A machine slide is locked by a star knob whose M10 stud screws in from the side. The steel stud must not touch the ground iron way, so a loose piece between them has to pass on the force.

Measure from the way's flank along the stud's axis. A plain 8.5 mm bore runs from the flank to 9.5 mm, the M10 thread from there to the face under the knob at 41.5 mm. The stud is 30 mm long below the knob's hub. The flank leans 30° from square to the axis. A hand on the knob gives about 1,500 N. The place is oily, with some grit. One per machine, 120 machines a year.

The piece must be softer than the way, slide freely in the bore and be long enough for the knob to tighten. I turn it from phosphor bronze rod, 8 mm in diameter, so it passes the M10 thread and has 0.5 mm of play in the bore.

One end is milled at 30° to lie flat on the flank. Being round, the pad can turn until that face seats. The load of 1,500 N over a section of 50 mm² gives 30 MPa, which bronze carries without marking the iron.

The length follows from the stud. With 41.5 mm from flank to face and 30 mm of stud, anything under 11.5 mm would let the hub touch first. I make the pad 13 mm on its axis, which leaves 1.5 mm for tightening and wear.

CAD program (FreeCAD, mm):

```python
"""Lock pad."""

import math

import FreeCAD as App
import Part
from FreeCAD import Vector

WAY_SLOPE = math.tan(math.radians(30))
LOCK_PAD = (8, 13)

d, length = LOCK_PAD
way = Part.Face(
    Part.makePolygon(
        [
            Vector(-d, -d, -d * WAY_SLOPE),
            Vector(-d, d, d * WAY_SLOPE),
            Vector(-d, d, -d),
            Vector(-d, -d, -d),
            Vector(-d, -d, -d * WAY_SLOPE),
        ]
    )
).extrude(Vector(2 * d, 0, 0))
pad = Part.makeCylinder(d / 2, d + length, Vector(0, 0, -d)).cut(way)

result = pad
Part.show(result)
```
